Design the shaft of a 3 kW servo motor, turning at 2,000 rpm. Datum: mounting face, plus towards the tip.

- Customer's hub: 28 bore, from 6.5 to the tip at 81; key 8 x 7 x 56 from 22.
- Seal for a 35 shaft, between -3 and 5.
- Front bearing: bore 35, from -24 to -7, fitted from the tip, held by a 1.5 circlip.
- Rotor core: bore 40 ±0.036, from -134 to -44, fitted hot from the rear, with a 6 wide ring at each end.
- Rear bearing: bore 25, from -172 to -157.
- Rear shield's opening: 22 across, from -180 to -175.
- Encoder hub: 1:10 taper, 9.4 at -182, 14 long, M4 centre screw.
- Loads: 900 N across at 50, 450 N along either way, 36 N m.
- 6,000 a year.

Bending stress is greatest where the 28 end meets its shoulder: 900 x 43.5 / 2,155 = 18 MPa. Plain C45 is ample, and it can be induction-hardened where the seal runs. The shaft is turned from bar, then ground between centres so that all seats share one axis.

Everything is threaded on from its own end, so diameters fall both ways from a 44 collar. The collar's faces stop the front bearing and the front ring. The seal's track is ground to 34.85, and the 35 bearing passes over it without scratching.

The core's seat is 40 s6, which grips even the widest bore by 0.007. Behind it the shaft drops to 32, then 25 for the rear bearing and 20 through the shield. Relief grooves at the shoulders of both bearings and the core give the wheel room to run out. The keyway is open at the tip.

CAD program (FreeCAD, mm):

```python
"""Shaft. The keyway looks to -y."""

import FreeCAD as App
import Part
from FreeCAD import Vector
from math import radians, sin, tan

FLANGE_T = 14
PILOT_H = 5.5
TAIL_TAP = (4, 0.7, 9.5, 11)
DRILL_POINT = 140
HOUSING_L = 160
HOUSING_BACK = -FLANGE_T - HOUSING_L
SEAL = (35, 55, 8)  # DIN 3760: bore, outside, width
FRONT_BEARING = (35, 72, 17)  # 6207
FRONT_BEARING_X = -7  # its outer face
FRONT_INNER_X = FRONT_BEARING_X - FRONT_BEARING[2]
REAR_BEARING = (25, 52, 15)  # 6205
WAVE_H = 2
SHEETS = 180
SHEET_T = 0.5
STACK = SHEETS * SHEET_T
STACK_X = -44  # front face of the rotor core
STACK_BACK = STACK_X - STACK
SHAFT_D, SHAFT_TIP = 28, 81  # 28 h6
SHOULDER_X = PILOT_H + 1  # a hub stops here, clear of boss and seal
TRACK_D = SEAL[0] - 0.15  # 35 h11: the bearing passes over the seal's track without touching it
KEY = (8, 7, 56)  # DIN 6885 A
KEY_FROM = 22
KEYWAY_DEPTH = 4
KEYWAY_W = KEY[0] - 0.03  # P9
CENTRE_D, CENTRE_PILOT, CENTRE_DEPTH = 5.3, 2.5, 6  # DIN 332 A 2.5
COLLAR_D, CORE_SEAT_D, NECK_D, TAIL_D = 44, 40, 32, 20
BEARING_FIT = 0.01
CORE_FIT = 0.05
RELIEF_W, RELIEF_DEPTH = 1.6, 0.3
CLIP_GROOVE_D = 33
RING_T = 6
COLLAR_X = STACK_X + RING_T
CORE_SEAT_X = STACK_BACK - RING_T
REAR_BEARING_X = HOUSING_BACK + WAVE_H + REAR_BEARING[2]
TAPER_X, TAPER_L, TAPER_D, TAPER = -182, 14, 9.4, 1 / 10


def lean(height, angle):
    return height * tan(radians(angle))


def section(points):
    """Half a section through a round piece: (radius, z) or (radius, z, corner radius)."""
    corners = [Vector(p[0], 0, p[1]) for p in points]
    edges = []
    at = corners[0]
    for i in range(1, len(points)):
        corner = corners[i]
        if len(points[i]) == 3:
            radius = points[i][2]
            before = (corners[i - 1] - corner).normalize()
            after = (corners[(i + 1) % len(corners)] - corner).normalize()
            half = before.getAngle(after) / 2
            start = corner + before * (radius / tan(half))
            end = corner + after * (radius / tan(half))
            middle = corner + (before + after).normalize() * (radius / sin(half) - radius)
            edges.append(Part.LineSegment(at, start).toShape())
            edges.append(Part.Arc(start, middle, end).toShape())
            at = end
        else:
            edges.append(Part.LineSegment(at, corner).toShape())
            at = corner
    edges.append(Part.LineSegment(at, corners[0]).toShape())
    return Part.Face(Part.Wire(edges))


def turned(points):
    """A round piece about the z axis."""
    return section(points).revolve(Vector(0, 0, 0), Vector(0, 0, 1), 360)


def ring(bore, outside, z0, z1):
    """A plain ring."""
    base = Vector(0, 0, z0)
    return Part.makeCylinder(outside / 2, z1 - z0, base).cut(Part.makeCylinder(bore / 2, z1 - z0, base))


def tapped(tap):
    """The room of a tapped hole that goes down from z = 0."""
    d, pitch, thread, drilled = tap
    core = (d - pitch) / 2
    return turned([(0, 0), (d / 2, 0), (d / 2, -thread), (core, -thread), (core, -drilled), (0, -drilled - core / tan(radians(DRILL_POINT / 2)))])


TAIL_X = TAPER_X - TAPER_L
JOURNAL_END = HOUSING_BACK + WAVE_H - 1
SEATS = [(FRONT_BEARING[0] + BEARING_FIT, FRONT_INNER_X, FRONT_BEARING_X), (CORE_SEAT_D + CORE_FIT, COLLAR_X, CORE_SEAT_X - 1), (REAR_BEARING[0] + BEARING_FIT, REAR_BEARING_X, JOURNAL_END)]
SHAFT_GROOVES = [(CLIP_GROOVE_D, FRONT_BEARING_X), (FRONT_BEARING[0] - 2 * RELIEF_DEPTH, FRONT_INNER_X), (CORE_SEAT_D - 2 * RELIEF_DEPTH, COLLAR_X - RELIEF_W), (REAR_BEARING[0] - 2 * RELIEF_DEPTH, REAR_BEARING_X - RELIEF_W)]
TAIL_CENTRE_D, SHOULDER_R = 5, 1


def shaft_outline():
    """From the tip to the collar, and from the tail to the collar."""
    out, track, front, core, rear = (d / 2 for d in (SHAFT_D, TRACK_D, *(seat[0] for seat in SEATS)))
    collar, neck, tail, tip = COLLAR_D / 2, NECK_D / 2, TAIL_D / 2, (TAPER_D - TAPER * TAPER_L) / 2
    nose = [(out - 1, SHAFT_TIP), (out, SHAFT_TIP - 1), (out, SHOULDER_X, SHOULDER_R), (track - 0.6, SHOULDER_X), (track, SHOULDER_X - 1.6),
            (track, FRONT_BEARING_X + RELIEF_W - 0.2), (front, FRONT_BEARING_X + 0.6), (front, FRONT_INNER_X), (collar - 0.5, FRONT_INNER_X), (collar, FRONT_INNER_X - 0.5)]
    back = [(tip - 0.3, TAIL_X), (tip + 0.015, TAIL_X + 0.3), (TAPER_D / 2, TAPER_X, SHOULDER_R), (tail - 0.5, TAPER_X), (tail, TAPER_X + 0.5), (tail, JOURNAL_END, 0.8),
            (rear - 0.5, JOURNAL_END), (rear, JOURNAL_END + 1),
            (rear, REAR_BEARING_X), (neck - 0.5, REAR_BEARING_X), (neck, REAR_BEARING_X + 0.5), (neck, SEATS[1][2], 1), (core - 0.5, SEATS[1][2]), (core, SEATS[1][2] + 1), (core, COLLAR_X),
            (collar - 0.5, COLLAR_X), (collar, COLLAR_X + 0.5)]
    return nose, back


nose, back = shaft_outline()
cone = (CENTRE_D - CENTRE_PILOT) / 2 / tan(radians(30))
shaft = turned([(0, SHAFT_TIP - CENTRE_DEPTH - lean(CENTRE_PILOT / 2, 20)), (CENTRE_PILOT / 2, SHAFT_TIP - CENTRE_DEPTH), (CENTRE_PILOT / 2, SHAFT_TIP - cone), (CENTRE_D / 2, SHAFT_TIP),
                *nose, *back[::-1], (TAIL_CENTRE_D / 2, TAIL_X), (0, TAIL_X + TAIL_CENTRE_D / 2 / tan(radians(30)))])
for floor, z in SHAFT_GROOVES:
    shaft = shaft.cut(ring(floor, COLLAR_D + 2, z, z + RELIEF_W))

tail_hole = tapped(TAIL_TAP)
tail_hole.Placement = App.Placement(Vector(0, 0, TAIL_X), App.Rotation(Vector(1, 0, 0), 180))
shaft = shaft.cut(tail_hole)

# the keyway has a round end at the shoulder and runs out at the tip
half_w = KEYWAY_W / 2
key_y = -(SHAFT_D / 2 - KEYWAY_DEPTH)
key_end = KEY_FROM + SHAFT_TIP
a = Vector(-half_w, key_y, KEY_FROM + half_w)
b = Vector(half_w, key_y, KEY_FROM + half_w)
c = Vector(half_w, key_y, key_end)
d = Vector(-half_w, key_y, key_end)
keyway = Part.Wire([
    Part.Arc(a, Vector(0, key_y, KEY_FROM), b).toShape(),
    Part.LineSegment(b, c).toShape(),
    Part.LineSegment(c, d).toShape(),
    Part.LineSegment(d, a).toShape(),
])
shaft = shaft.cut(Part.Face(keyway).extrude(Vector(0, -KEY[1], 0)))

result = shaft.removeSplitter()
Part.show(result)
```
